Cell builders lay a hose pack in 36 mm corrugated conduit along our robot arm. As the arm folds, the conduit has to slide lengthwise, yet stay close to the arm. Please design the guide that keeps it there.

Five are used on each robot, so 1,500 a year. They sit on flat seats at least 76 mm long and 25 mm wide, on castings and on 5 mm steel brackets, which can be drilled and tapped to suit you. The conduit runs across the seat's length. It may pull upward or to either side with 50 N. The builder must be able to add or change the conduit with a hand tool from above. Expect dry metal dust.

A strap over the conduit is enough, since nothing needs gripping. It is a laser-cut strip of DC01, 25 × 1.5 mm, formed over a mandrel and zinc plated.

The arch is 42 mm wide and 40 mm high inside. That gives the 36 mm conduit 6 mm of play sideways and 4 mm in height, so it slides through freely. The feet make the saddle 76 mm long overall. Two 5.5 mm holes, 64 mm apart, take M5 screws from above, clear of the arch.

A sideways pull is the worst load. If one leg took all of it at the arch's centre, 19 mm up, the bend would see 50 × 19 = 950 N mm. The strip's section of 25 × 1.5² / 6 = 9.4 mm³ then carries 101 MPa, below the 140 MPa at which DC01 may begin to yield.

The part in build123d (millimetres):

```python
"""Hose saddle."""

import math
from build123d import *

CLEAR = {3: 3.4, 4: 4.5, 5: 5.5, 6: 6.6, 8: 9, 10: 11, 12: 13.5, 16: 17.5}
SADDLE_R, SADDLE_H, SADDLE_W, SADDLE_T, SADDLE_SPAN, SADDLE_LENGTH = 21, 19, 25, 1.5, 64, 76


def polar(radius, angle, centre=(0, 0)):
    return centre[0] + radius * math.cos(math.radians(angle)), centre[1] + radius * math.sin(math.radians(angle))


def ring(circle, count, start=0, centre=(0, 0)):
    return [polar(circle / 2, start + 360 * k / count, centre) for k in range(count)]


def outline(circles, inset=0):
    """The face inside a band of tangents and arcs that runs anticlockwise round circles (u, v, radius)."""
    circles = [(Vector(u, v), r - inset) for u, v, r in circles]
    if len(circles) == 1:
        return Face(Wire.make_circle(circles[0][1], Plane(circles[0][0])))
    spans, edges = [], []
    for (a, ra), (b, rb) in zip(circles, circles[1:] + circles[:1]):
        heading = (b - a).normalized().rotate(Axis.Z, math.degrees(math.asin((ra - rb) / (b - a).length)))
        out = heading.rotate(Axis.Z, -90)
        spans.append((a + out * ra, b + out * rb, heading))
    for (start, end, heading), following in zip(spans, spans[1:] + spans[:1]):
        edges.append(Edge.make_line(start, end))
        if (following[0] - end).length > 1e-6:
            edges.append(Edge.make_tangent_arc(end, heading, following[0]))
    return Face(Wire(edges))


inner, outer, foot, t = SADDLE_R, SADDLE_R + SADDLE_T, SADDLE_LENGTH / 2, SADDLE_T
with BuildPart() as saddle:
    with BuildSketch(Plane.XZ):
        right = [(outer + t, 2 * t, 2 * t), (foot, 0, 0), (foot, t, 0), (outer + t, 2 * t, -t)]
        add(outline([*right, (0, SADDLE_H, outer), *((-x, z, r) for x, z, r in right[::-1]), (0, SADDLE_H, -inner)]))
    extrude(amount=SADDLE_W / 2, both=True)
    with Locations(*ring(SADDLE_SPAN, 2)):
        Hole(CLEAR[5] / 2)

result = saddle.part
```
